Vertical slide plate that carries a router's spindle; 60 a year. Datum: middle between the two lower carriages.

- Behind: four carriages, 63 wide, at x = ±75, y = 0 and 190. M6 on 53 across by 40 along.
- Behind: drive nut housing, M6 at x = ±26, y = 89 and 111. Its grease nipple at (0, 75) is reached from the front.
- In front: spindle, six M8 at x = ±56, y = -225, -160 and -95. Cutter tip at y = -350.
- In front: two stiffening ribs, 12 thick and 70 deep, tapering below y = -95 to 25 deep at y = -245. They stand at x = ±88, with M6 threads every 72 from y = -225 to 207.
- Limit switch M12 x 1 at (-53, 115).
- Room: 227 wide, y from -310 to 238.
- The tip may give 0.05 under 400 N.
- No brake holds the axis, so weight counts.

The plate ties carriages, nut, spindle and ribs together, so it needs two flat faces and little weight. Aluminium, 220 x 480 x 20, weighs 5.7 kg; steel would be 16.6. It is faced on both sides, because carriages bolted to a bent plate would bind.

The 220 mm width covers the carriages, which reach 213, and leaves 3.5 to each side.

With the ribs at full depth, I is 3.3 million mm4. The tip gives 400 x 350² x 540 / (3 x 69,000 x 3.3 million) = 0.039 mm. The ribs' taper, between the lowest spindle screws and y = -95, adds less than 0.01, even with the spindle's own stiffness left out. So the tip stays just within 0.05. The plate alone would give about 0.9.

The 20 mm also serves the screws. The spindle's M8 threads run right through. The ribs are screwed on from behind, and their heads lie in 6.5 mm counterbores, so the carriages sit flat over them and 13.5 mm stays under each head.

A 20 mm hole lets a grease gun reach the nut's nipple. The switch is screwed into its own thread.

The model, in FreeCAD:

```python
"""Z slide. Milled on both faces.
The origin is on the back face, in the middle of the foot, 255 below the brief's datum; y runs up and z to the front.
Heights such as SLIDE_Z count from the floor under the router, where the datum is at 885."""

import FreeCAD as App
import Part
from FreeCAD import Vector

BOTH = (-1, 1)
CLEAR = {3: 3.4, 4: 4.5, 5: 5.5, 6: 6.6, 8: 9, 12: 13.5}
COUNTERBORE = {6: 11, 8: 15}
CARRIAGE_HOLES = [(a * 20, b * 26.5) for a in BOTH for b in BOTH]  # along and across the rail
SMALL_NUT = (28, 48, 40, 10, 50, 38, 5)
Z_OVERRUN = 5
Z_WORK = 240  # 200 of working height, down to a spoil board of 10, and 40 to park the cutter; the collet nut stays 6 above the raised edges of the router's table
BUFFER_H = 20
SWITCH_D = 12
Z_RANGE = (-Z_WORK - Z_OVERRUN, Z_OVERRUN)
Z_RAIL_X = 75
Z_CARRIAGE_ZS = (885, 1075)
Z_FIXED_Z = 1030
Z_NUT_L = 40
Z_NUT_Z = Z_FIXED_Z - BUFFER_H - Z_RANGE[1] - Z_NUT_L  # underside of the nut's housing
Z_NUT_BOLTS = [(a * 26, b * 11) for a in BOTH for b in BOTH]
SLIDE_T, SLIDE_W, SLIDE_Z, SLIDE_TOP, SLIDE_GREASE_HOLE = 20, 220, 630, 1110, 20
Z_RIB_T = 12
Z_RIB_X = 82
Z_RIB_SCREW_ZS, Z_RIB_SINK = range(660, SLIDE_TOP, 72), 6.5
Z_RIB_SCREWS = [(s * (Z_RIB_X + Z_RIB_T / 2), z) for s in BOTH for z in Z_RIB_SCREW_ZS]
Z_SWITCH = (-53, 1000)
SPINDLE_Z = 580
SPINDLE_BOLTS = [(a * 56, z) for a in BOTH for z in (80, 145, 210)]


def drill(shape, d, depth, spots):
    """Holes that start at the spots and run along z. One of a screw's own diameter is tapped."""
    return shape.cut([Part.makeCylinder(d / 2, depth, spot) for spot in spots])


def back(spots):
    return [Vector(x, z - SLIDE_Z, 0) for x, z in spots]


slide = Part.makeBox(SLIDE_W, SLIDE_TOP - SLIDE_Z, SLIDE_T, Vector(-SLIDE_W / 2, 0, 0))
slide = slide.makeFillet(10, [e for e in slide.Edges if e.BoundBox.ZLength > SLIDE_T / 2])
slide = drill(slide, CLEAR[6], SLIDE_T, back([(s * Z_RAIL_X + v, z + u) for s in BOTH for z in Z_CARRIAGE_ZS for u, v in CARRIAGE_HOLES]))
slide = drill(slide, CLEAR[6], SLIDE_T, back([(x, Z_NUT_Z + Z_NUT_L / 2 + z) for x, z in Z_NUT_BOLTS] + Z_RIB_SCREWS))
slide = drill(slide, COUNTERBORE[6], Z_RIB_SINK, back(Z_RIB_SCREWS))
slide = drill(slide, 8, SLIDE_T, back([(x, SPINDLE_Z + z) for x, z in SPINDLE_BOLTS]))
slide = drill(slide, SWITCH_D, SLIDE_T, back([Z_SWITCH]))
slide = drill(slide, SLIDE_GREASE_HOLE, SLIDE_T, back([(0, Z_NUT_Z - SMALL_NUT[3] / 2)]))

result = slide
Part.show(result)
```
